This cap closes the coil-side end of a spindle's bearing housing, keeping grease in and mill scale out. Depths are from the housing's end face.

- The housing is 220 mm outside and 179.96 mm in the bore. It has six M8 threads on a 200 mm circle, the first 30 degrees from the horizontal.
- A taper roller bearing sits 6 mm deep in the bore, with its rollers' large ends toward the cap. Its clearance is set elsewhere, so the cap must not press on it.
- The shaft through the cap is 140 mm and turns at up to 10.6 rpm. It runs in a lip seal of 140 x 170 x 12 mm.
- An M8 grease nipple must be reachable from the front and feed the rollers' large ends.
- The coil's weight does not pass through the cap.
- 120 are needed a year, with no money for metal moulds.

With no coil load to carry, the cap can be plain cast iron. Sand casting needs only a pattern, which 120 a year can bear, and it gives a ring. Turning the cap from solid bar would cut its whole middle to chips. The working faces are then turned.

The flange matches the housing at 220 mm and is 16 mm thick. That holds the 12 mm seal flush in a 170 mm seat, with a 4 mm floor behind it. The floor's bore is 144 mm, 2 mm clear of the shaft all round.

A spigot of 179.9 mm centres the seal on the shaft. It is 4 mm long and so ends 2 mm short of the bearing.

The nipple's hole lies on the screw circle, midway between two screws. There it would open onto the housing's solid end face, so a notch 10 mm wide leads inward from it. The notch is 2 mm deep in the flange and cuts through the spigot, and grease reaches the rollers that way.

The model, in FreeCAD:

```python
"""Front cap. Grease runs from the nipple in its face through a notch to the rollers' large ends."""

import FreeCAD as App
import Part
from FreeCAD import Vector
from math import cos, radians, sin

HOUSING_D = 220
CAP_CIRCLE = 200
FRONT_BEARING = (120, 180)
FRONT_SEAL = (140, 170)
SEAL_B = 12
CAP_FLANGE = 16
CAP_SPIGOT = 4
NIPPLE_R = CAP_CIRCLE / 2
GREASE_NOTCH = (82, 10, 2)


def polar(r, angle):
    return r * cos(radians(angle)), r * sin(radians(angle))


def circle_of(d, count, start=0):
    return [polar(d / 2, start + 360 * k / count) for k in range(count)]


def turned(*profile):
    """Revolves a profile of (diameter, z) corners about z."""
    points = [Vector(d / 2, 0, z) for d, z in profile]
    section = Part.Face(Part.makePolygon(points + points[:1]))
    return section.revolve(Vector(0, 0, 0), Vector(0, 0, 1), 360)


CAP_HOLES = circle_of(CAP_CIRCLE, 6, 30)

inner, width, depth = GREASE_NOTCH
spigot, seal, floor = FRONT_BEARING[1] - 0.1, FRONT_SEAL[1], CAP_FLANGE - SEAL_B
cap = turned((144, 0), (170, 0), (170, -CAP_SPIGOT), (spigot - 1, -CAP_SPIGOT), (spigot, 0.5 - CAP_SPIGOT), (spigot, 0), (HOUSING_D, 0),
             (HOUSING_D, CAP_FLANGE - 1), (HOUSING_D - 2, CAP_FLANGE), (seal + 1, CAP_FLANGE), (seal, CAP_FLANGE - 1.5), (seal, floor), (144, floor))
for x, y in CAP_HOLES:
    cap = cap.cut(Part.makeCylinder(9 / 2, CAP_FLANGE, Vector(x, y, 0)))
cap = cap.cut(Part.makeCylinder(8 / 2, CAP_FLANGE, Vector(-NIPPLE_R, 0, 0)))

r = width / 2
a, b = Vector(-NIPPLE_R, -r, depth), Vector(-inner, -r, depth)
c, d = Vector(-inner, r, depth), Vector(-NIPPLE_R, r, depth)
slot = Part.Wire([
    Part.LineSegment(a, b).toShape(),
    Part.Arc(b, Vector(-inner + r, 0, depth), c).toShape(),
    Part.LineSegment(c, d).toShape(),
    Part.Arc(d, Vector(-NIPPLE_R - r, 0, depth), a).toShape(),
])
cap = cap.cut(Part.Face(slot).extrude(Vector(0, 0, -depth - CAP_SPIGOT)))

result = cap
Part.show(result)
```
